Here is the job: a short shaft that hangs a drone's motor bell in its bearings and centres the propeller above. Heights run up from the lower face of the lower bearing. Two bearings, 12 by 24 by 6 mm, sit at 0 to 6 and 16.5 to 22.5 mm, with a spacer between their inner rings. The bell rests on the upper ring, from 22.5 to 30.5 mm, with an 11.97 mm bore. The propeller hub sits on the bell and has a 16 H7 bore.

The rotor lifts up to 180 N at 4,000 rpm, and the lower bearing takes it. Rings, spacer and bell have to be clamped as one stack from below. Torque goes straight from bell to propeller. It gets wet; 1,800 a year.

Torque bypasses this part, so it only has to locate, clamp and carry 180 N of lift. Stainless 303 turns freely and needs no coating on its fits.

The journal is 12 mm and pressed into the bell with 0.03 mm of interference. On top is a head 15.97 mm across and 2.5 mm high. It does two jobs: its underside bears on the bell and takes the lift, and its rim centres the propeller with 0.03 mm of play at the nominal bore. Journal and head are ground, because the propeller's balance depends on them.

The lower end stops 0.4 mm above the bearing's face. A washer there meets the inner ring before the shaft, so its screw squeezes rings, spacer and bell against the head. The M5 thread is 12 mm deep. At 180 N its screw sees at most 180 / 14.2 = 13 MPa on top of its preload.

The part in build123d (millimetres):

```python
"""Motor shaft. The lower face of the lower bearing lies at z = 14.5 here, so heights are 14.5 more than in the brief."""

import math
from build123d import *

BEARING = (12, 24, 6)  # 6901
BEARING_Z = (14.5, 31)
HUB_Z = 45
HUB_BORE, PILOT_PLAY = 16, 0.03  # the ground head of the shaft centres the propeller
SHAFT_HEAD = (HUB_BORE - PILOT_PLAY, 2.5)
SHAFT_END = BEARING_Z[0] + 0.4  # short of the lower ring, so that the washer clamps rings, spacer and bell
LOW, CUT = (Align.CENTER, Align.CENTER, Align.MIN), Mode.SUBTRACT


def tan(degrees):
    return math.tan(math.radians(degrees))


def at(point, way=(0, 0, 1), x=None):
    return Location(Plane(point, x_dir=x, z_dir=way))


def section(points, plane=Plane.XZ):
    """A closed outline on a plane, to be revolved or extruded."""
    return plane * Face(Wire.make_polygon([Vector(p) for p in points]))


def posts(points, z0, z1, d, draft=0.0, mode=Mode.ADD):
    """Round posts or holes from z0 to z1, d across at z0; they narrow toward z1 by the draft."""
    end, high = d - 2 * abs(z1 - z0) * tan(draft), abs(z1 - z0)
    with Locations(*[at((x, y, z0), (0, 0, z1 - z0), (1, 0, 0)) for x, y in points]):
        Cone(d / 2, end / 2, high, align=LOW, mode=mode) if draft else Cylinder(d / 2, high, align=LOW, mode=mode)


SHAFT_TAP = 12

r, low, (head, head_h) = BEARING[0] / 2, SHAFT_END, SHAFT_HEAD
with BuildPart() as shaft:
    revolve(section([(0, low), (r - 0.5, low), (r, low + 0.5), (r, HUB_Z), (head / 2, HUB_Z), (head / 2, HUB_Z + head_h - 0.5), (head / 2 - 0.5, HUB_Z + head_h), (0, HUB_Z + head_h)]), Axis.Z)
    posts([(0, 0)], low, low + SHAFT_TAP, 5, mode=CUT)
    posts([(0, 0)], low, low + SHAFT_TAP + 2.5, 4.2, mode=CUT)

result = shaft.part
```
